The mouthpiece of an electrostatic powder gun guides the powder around a central electrode and is a wearing part that the operator changes by hand. Its rear sits on the electrode's contact ring, 24 mm outside and 14 mm inside, and must seal there; from that face, the electrode's 6 mm stem runs forward past the mouthpiece. A screwed sleeve pushes it back from a shoulder 46 mm ahead, where the sleeve's bore steps from 22 mm to a hole that narrows from 16.4 to 16.2 mm and ends at 55 mm; near the ring the sleeve is about 30 mm wide inside. Powder arrives through a 10 mm bore, and new guns take 480 a year.

The sleeve already supplies the clamping force, so the nozzle needs no thread: it drops in and is pressed home. I turn it from acetal rod, which insulates around the charged stem and is cheap to replace.

The rear flange is 27 mm across and reaches past the edge of the 24 mm ring. It tapers to a 21 mm barrel, whose step at 46 mm meets the sleeve's shoulder. A 16 mm front passes through the 16.2 mm hole and ends at 67 mm, 12 mm beyond the sleeve.

The bore is 12 mm. Around the 6 mm stem this leaves π/4 × (144 − 36) = 85 mm², slightly more than the 79 mm² of the 10 mm supply, so the powder isn't throttled. At the rear the bore opens to 15 mm, which leaves no ledge at the ring's 14 mm hole.

CAD program (CadQuery, mm):

```python
"""Nozzle."""

import cadquery as cq

BODY_L = 180
NECK_L = 16
NOSE_L = 20
NOSE_D = 29
NOZZLE_D, NOZZLE_BORE, NOZZLE_BARREL, NOZZLE_SHOULDER, NOZZLE_END = 16, 12, 21, 262, 283
NOZZLE_X = BODY_L + NECK_L + NOSE_L


def turned(points, bore):
    """The half section of a turned piece from (diameter, z) along its outside, and back along its bore."""
    section = [(d / 2, z) for d, z in [*points, *bore]]
    return cq.Workplane("XZ").polyline(section).close().revolve(360, (0, 0), (0, 1))


shoulder, end = NOZZLE_SHOULDER - NOZZLE_X, NOZZLE_END - NOZZLE_X
result = turned([(NOSE_D - 2, 0), (NOSE_D - 2, 5), (NOZZLE_BARREL, 8), (NOZZLE_BARREL, shoulder), (NOZZLE_D, shoulder), (NOZZLE_D, end - 4), (NOZZLE_D - 2, end)],
                [(NOZZLE_BORE, end), (NOZZLE_BORE, 1.5), (NOZZLE_BORE + 3, 0)])
```
